Workpieces of 40 kg are clamped to this plate on top of a tilting spindle, where it takes 6.9 kN straight down and, with the spindle clamped, 600 N m about its axis, flooded with coolant; fixtures expect it 110 mm across, with a 50 H7 bore, which a plug fills, and on a 76 circle four M8 threads from 0° and four M6 from 45°. The spindle's nose, 102 across, has a recess of 60 x 3, eight M6 threads on 92 from 22.5°, and 6 mm dowels, standing 7 out, on 92 at 45° and 225°. Round the nose a fixed weir, 103 to 106.4 across, stands 2 mm above its face and needs a greased gap of 0.5; the plate's top may lie up to 40 mm above the nose and must be level with a second spindle's, so 60 are made a year.

Fixtures set the top of this plate and the spindle its underside. It is turned from C45, with the H7 bore and the centring spigot cut in one chucking so that they run true. The spigot stops 0.2 mm short of the recess's floor, and the plate seats on the nose's face.

At 12 mm thick, it gives the M8 threads one and a half diameters, and keeps 5.5 mm under the screw heads. These lie 0.5 below the surface, so the top can be ground level in place. Eight M6 screws at 15 kN and a friction of 0.1 hold 8 x 15,000 x 0.1 x 0.046 = 552 N m of the 600. The two dowels fix the angle and take the other 48 N m: 48 / 0.092 = 522 N on each, or 18.5 N/mm² in shear.

A groove underneath, 102 to 107.4 across and 2.5 deep, takes the weir with 0.5 mm all round. The rim outside it overhangs the weir and throws coolant off before it reaches the gap.

The model, in CadQuery:

```python
"""Faceplate."""

import cadquery as cq

CLEARANCE = {6: 6.6}
COUNTERBORE = {6: 11}
FACEPLATE_D = 110
NIP = 0.2
SPIGOT_PLAY = 0.02
FACE_GROOVE = (2.7, 1.5)
TIGHT = 0.01  # added to the pin holes' radius: the dowels sit tight in the nose, and the plate slides over them
PIN_HOLE = 7.5
NOSE_CIRCLE = 92
FACEPLATE_T, FACEPLATE_BORE, FACEPLATE_SPIGOT = 12, 50, (60, 3)  # the centring bore is 50 H7
FIXTURE_CIRCLE = 76
FACEPLATE_PIN_D = 6
WEIR_GROOVE_DEPTH = 2.5
NOSE_D = 102

spigot_d, spigot = FACEPLATE_SPIGOT
edge = 0.5
start = NIP - spigot
bore_r, spigot_r, plate_r = FACEPLATE_BORE / 2, (spigot_d - SPIGOT_PLAY) / 2, FACEPLATE_D / 2

# The plate and its spigot, with both ends chamfered
faceplate = (
    cq.Workplane("XZ")
    .polyline([
        (bore_r, start),
        (spigot_r - edge, start),
        (spigot_r, start + edge),
        (spigot_r, 0),
        (plate_r, 0),
        (plate_r, FACEPLATE_T - edge),
        (plate_r - edge, FACEPLATE_T),
        (bore_r, FACEPLATE_T),
    ])
    .close()
    .revolve(360, (0, 0, 0), (0, 1, 0))
)

# Face groove in the back
faceplate = (
    faceplate.copyWorkplane(cq.Workplane("XY"))
    .circle(NOSE_D / 2 + FACE_GROOVE[0])
    .circle(NOSE_D / 2)
    .cutBlind(WEIR_GROOVE_DEPTH)
)

# Counterbored screw holes
faceplate = (
    faceplate.copyWorkplane(cq.Workplane("XY", origin=(0, 0, FACEPLATE_T)))
    .polarArray(NOSE_CIRCLE / 2, 22.5, 360, 8)
    .cboreHole(CLEARANCE[6], COUNTERBORE[6], 6.5)
)

# Reamed pin holes in the back
faceplate = (
    faceplate.copyWorkplane(cq.Workplane("XY"))
    .polarArray(NOSE_CIRCLE / 2, 45, 360, 2)
    .circle(FACEPLATE_PIN_D / 2 + TIGHT)
    .cutBlind(PIN_HOLE)
)

# Fixture taps, M8 and M6
for screw, angle in ((8, 0), (6, 45)):
    faceplate = (
        faceplate.copyWorkplane(cq.Workplane("XY", origin=(0, 0, FACEPLATE_T)))
        .polarArray(FIXTURE_CIRCLE / 2, angle, 360, 4)
        .hole(screw)
    )

result = faceplate
```
